Frame of a pipette's plunger and volume counter, which slides in the handle and pulls out before autoclaving. Heights run up from its lower end, at rest.

- Handle: bore 18.25 mm; two opposite 2.5 mm pegs at 1.5 mm, reaching to 7.6 mm from the axis; rubber ring, bore 17.5 mm, at 17 mm. Stroke 19 mm down, free of the ring. A slipping thumb must not let it fly out.
- Hexagonal nut, 9 mm across flats, 0.8 mm (10 µL) a turn: top at 28.5 mm for 200 µL, 14.1 mm for 20 µL. Rocking under 0.1 µL.
- Spindle journal 4 mm; its clip ends at 29.7 mm.
- Three 8.5 mm digit drums from 31.9 mm, pitch 4.4 mm, readable from one side.
- Opposite: 3.8 mm pinions from 34.2 mm on a 1 × 18 mm pin, 5.6 mm off axis, flush at 48.5 mm, under the top drum's dial.
- At 90°: a lock sliding 2.2 mm up from 32.3 mm, with a click from its rubber ring (bore 2 mm, cord 1 mm), which lies flat against the dovetail's face, centre at 38.3 mm with the lock down. The lock's jaws fit a dovetail 9.4 mm wide, 5.6 mm off axis.
- 70% ethanol. 3,000 a year.

Nut, lock and the lowest drum all slide or turn on this frame, so it is moulded in acetal, which runs dry with little friction. Acetal is acceptable because the unit stays out of the autoclave.

The shank is 17.2 mm and clears the rubber ring. The foot is 18 mm for 15.5 mm of its length. If the thumb slips, the foot enters the ring, squeezes it 0.25 mm a side and drags over about 15 mm, yet a firm pull draws it through. Two keyways open at the foot take the pegs, so it fits either way round.

Cores from both ends meet at a 2 mm floor. Draft opens the nut's hexagon from 9.1 mm at the floor to 9.7 mm at the foot. Four straight ribs keep 9.1 mm all the way down. Without them the nut could turn about 5° each way at 20 µL, or 0.14 µL; with them it is 1.5°, or 0.04 µL.

A window shows the drums. The lock's dovetail carries two ridges, 0.4 mm high, for the click.

CAD program (FreeCAD, mm):

```python
"""Controller body, its lower end at z = 0.

Constants ending in _Z or _TOP are heights in the whole pipette, where that end rests at BODY_Z. BARREL_TOP is the top of the fixed tube below it.
"""

import math
import FreeCAD as App
import Part
from FreeCAD import Vector

DRAFT = 0.6
BARREL_TOP = 157
PEG_Z = 179
BODY_Z, BODY_H, BODY_D = 177.5, 48.5, 17.2
BODY_TOP = BODY_Z + BODY_H
FOOT_D, FOOT_H = 18, 15.5  # runs free under the brake ring, and is pulled through it to come out
WINDOW_Z, WINDOW_H, WINDOW_W = 210, 12.5, 4.4
FLOOR_Z, FLOOR_H, CHAMBER_D, KEYWAY_W, KEYWAY_Y = 209.4, 2, 8.9, 2.7, 7.3
PINION_Y = 5.6
PINION_D = 3.8
PINION_PIN = 1
PINION_PIN_L = 18
PINION_Z = FLOOR_Z + 2.3
PINION_PIN_Z = BODY_TOP - PINION_PIN_L  # the dial keeps the pin in its blind hole
JOURNAL_D = 4
NUT_AF = 9
LOCK_Z = 212
LOCK_TRAVEL = 2.2
LOCK_X = 4.5
RAIL_X, RAIL_Y, RAIL_FOOT, RAIL_LAND, CLICK_Z, CLICK_H, CLICK_R, CLICK_W, CLICK_PITCH = 5.6, 4.7, 3.6, 0.5, 218, 0.4, 0.6, 2.2, 3
X_AXIS, Z_AXIS = Vector(1, 0, 0), Vector(0, 0, 1)


def turned(profile):
    """A solid of revolution about z from (diameter, height) corners."""
    points = [Vector(0, d / 2, z) for d, z in profile]
    return Part.Face(Part.makePolygon(points + points[:1])).revolve(Vector(), Z_AXIS, 360)


def rounded(centres, r, z):
    """A closed outline at height z around two or four equal circles, counterclockwise from the +x side."""
    turn = 360 / len(centres)
    arcs = [Part.makeCircle(r, Vector(x, y, z), Z_AXIS, i * turn, (i + 1) * turn) for i, (x, y) in enumerate(centres)]
    edges = []
    for arc, following in zip(arcs, arcs[1:] + arcs[:1]):
        edges += [arc, Part.makeLine(arc.valueAt(arc.LastParameter), following.valueAt(following.FirstParameter))]
    return Part.Wire(edges)


def flared(centres, r, z, height, draft):
    """A rounded outline raised from z, widening by the draft angle."""
    grow = height * math.tan(math.radians(draft))
    return Part.makeLoft([rounded(centres, r, z), rounded(centres, r + grow, z + height)], True, True)


def hexagon_wire(flat, z):
    """A hexagon with a corner on +x, from the distance of its flats to the axis."""
    r = flat / math.cos(math.pi / 6)
    return Part.makePolygon([Vector(r * math.cos(i * math.pi / 3), r * math.sin(i * math.pi / 3), z) for i in (0, 1, 2, 3, 4, 5, 0)])


def rail(play):
    """The section of the lock's room, beyond the dovetail rail of the body."""
    side = [(RAIL_X + play, RAIL_Y + play), (RAIL_X - RAIL_LAND - 0.4 * play, RAIL_Y + play), (LOCK_X + play, RAIL_FOOT + 3.5 * play), (LOCK_X - 0.2 + play, 10), (10, 10)]
    points = [Vector(x, y, 0) for x, y in side] + [Vector(x, -y, 0) for x, y in side[::-1]]
    return Part.Face(Part.makePolygon(points + points[:1]))


def body_rooms():
    """The counter's chamber above the floor and the nut's hexagon below it."""
    floor, ledge = FLOOR_Z - BODY_Z, PINION_Z - BODY_Z
    slope = math.tan(math.radians(DRAFT))
    chamber = Part.makeCone(CHAMBER_D / 2, CHAMBER_D / 2 + (BODY_H - floor) * slope, BODY_H - floor, Vector(0, 0, floor))
    chamber = chamber.multiFuse([
        flared([(0, PINION_Y), (0, PINION_Y - 2)], (PINION_D + 0.2) / 2, ledge, BODY_H - ledge, DRAFT),
        Part.makeCylinder((JOURNAL_D + 0.1) / 2, FLOOR_H, Vector(0, 0, floor - FLOOR_H)),
        Part.makeCylinder(PINION_PIN / 2, PINION_Z - PINION_PIN_Z, Vector(0, PINION_Y, PINION_PIN_Z - BODY_Z)),
    ]).removeSplitter()

    height = floor - FLOOR_H
    flat = (NUT_AF + 0.1) / 2
    hexagon = Part.makeLoft([hexagon_wire(flat + height * slope, 0), hexagon_wire(flat, height)], True, True)
    for x in (-1.9, 1.9):
        for side in (-1, 1):
            hexagon = hexagon.cut(Part.makeCylinder(0.5, height, Vector(x, side * (NUT_AF / 2 + 0.55), 0)))  # four straight ribs keep the nut's play small at every volume
    return chamber, hexagon


body = turned([(0, 0), (FOOT_D - 1, 0), (FOOT_D, 1), (FOOT_D, FOOT_H), (BODY_D, FOOT_H + 1), (BODY_D, BODY_H), (0, BODY_H)])
for room in body_rooms():
    body = body.cut(room)

x, y = (WINDOW_W - 1.2) / 2 - 0.4, (WINDOW_H - 0.4) / 2 - 0.4
window = flared([(x, y), (-x, y), (-x, -y), (x, -y)], 0.4, 2.5, 7, 6)
body = body.cut(window.rotated(Vector(), X_AXIS, 90).translated(Vector(0, 0, WINDOW_Z - BODY_Z + WINDOW_H / 2)))

keyway_end = PEG_Z - BARREL_TOP + 0.5
for offset in (KEYWAY_Y, -KEYWAY_Y - 2):  # two keyways: it fits either way round
    keyway = Part.Face(rounded([(0, keyway_end), (0, -keyway_end)], KEYWAY_W / 2, offset)).extrude(Vector(0, 0, 2))
    body = body.cut(keyway.rotated(Vector(), X_AXIS, 90))

lock_room = rail(0).extrude(Vector(0, 0, BODY_H))
body = body.cut(lock_room.translated(Vector(0, 0, LOCK_Z - LOCK_TRAVEL - BODY_Z)))

clicks = [
    Part.makeCylinder(
        CLICK_R,
        CLICK_W,
        Vector(RAIL_X + CLICK_H - CLICK_R, CLICK_W / 2, CLICK_Z + side * CLICK_PITCH / 2 - LOCK_TRAVEL / 2 - BODY_Z),
        Vector(0, -1, 0),
    )
    for side in (-1, 1)
]
body = body.multiFuse(clicks)  # both sides of the lock's ring click over a ridge

result = body.removeSplitter()
Part.show(result)
```
